Six arm sockets of 70 mm square steel tube meet round a lifter's hub, and their faces towards the glass need tying together. Take the hub's axis as datum.

Two sockets lie along X and begin 70 mm out. Four lie at 27° to X and begin 200 mm out. Above and below, steel cross members have flat inner faces at Y ±103, from X -105 to 105.

The tail of the bearing housing, 122 mm across, comes through the middle. Beside it, at Y 76, sits a latch with a body of 28 mm. It ends 35 mm short of the tie, and only its 6 mm hose comes through. Eight M10 cap screws with 16 mm heads are fitted from this side, on a 78 mm radius at 35, 65, 115 and 145° and mirrored below.

With a full load flat, each straight socket pulls or pushes on the tie with 26 kN and each diagonal one with 24 kN. It is welded in place and works outdoors. We build 100 lifters a year.

The tie has to carry force round a large hole, and the screws behind it must stay within reach. I laser-cut it from 5 mm S355, which welds to the tubes without preparation.

Its outline reaches 280 mm along the straight sockets and about 282 mm along the diagonal ones, so there is length for welds on all six. Between about X -92 and 92 its edges meet the cross members at Y ±103 and are welded to them. Further out they step back 4 mm.

The opening is a 126 mm circle, 2 mm clear of the housing all round, with a 32 mm slot in line with the latch. The latch's hose passes there, and the slot is 2 mm wider on each side than the latch's body. Eight 20 mm holes let the screw heads and their key through.

At the hub's axis only 51 mm of width is left, or 255 mm². The three sockets of one side bring 26 + 2 x 24 x cos 27° = 69 kN, which is 270 MPa if the plate had no help. The cross members share it.

The part in CadQuery (millimetres):

```python
"""Back plate."""

from math import cos, radians, sin
import cadquery as cq

BACK_PLATE_PLAY = 4
KEY_WAY_D = 20
LATCH_WAY_D = 32
PLATE_T = 5
TANK_W = 120
TANK_Y = 163
BACK_PLATE_QUARTER = [(280, 25, 10), (245, 150, 10), (150, TANK_Y - TANK_W / 2 - 4, 20), (105, TANK_Y - TANK_W / 2 - 4, 10), (94, TANK_Y - TANK_W / 2, 10)]
HOUSING_D = 122
FLANGE_BOLT_R, FLANGE_BOLT_ANGLES = 78, (35, 65, 115, 145, 215, 245, 295, 325)
FLANGE_BOLTS = [(FLANGE_BOLT_R * cos(radians(a)), FLANGE_BOLT_R * sin(radians(a))) for a in FLANGE_BOLT_ANGLES]
INDEX_R = 76


def housing_way(play):
    """The opening for the housing's tail and the latch beside it."""
    latch_way = (
        cq.Workplane("XY")
        .center(0, INDEX_R / 2)
        .slot2D(INDEX_R + LATCH_WAY_D, LATCH_WAY_D, 90)
        .extrude(PLATE_T)
    )
    return cq.Workplane("XY").circle((HOUSING_D + play) / 2).extrude(PLATE_T).union(latch_way)


upper = BACK_PLATE_QUARTER + [(-x, y, r) for x, y, r in reversed(BACK_PLATE_QUARTER)]
corners = upper + [(-x, -y, r) for x, y, r in upper]

plate = cq.Workplane("XY").polyline([(x, y) for x, y, r in corners]).close().extrude(PLATE_T)
for x, y, r in corners:
    plate = plate.edges(cq.selectors.NearestToPointSelector((x, y, PLATE_T / 2))).fillet(r)

plate = plate.cut(housing_way(BACK_PLATE_PLAY))
# the flange screws and their key pass here
plate = plate.cut(cq.Workplane("XY").pushPoints(FLANGE_BOLTS).circle(KEY_WAY_D / 2).extrude(PLATE_T))

result = plate
```
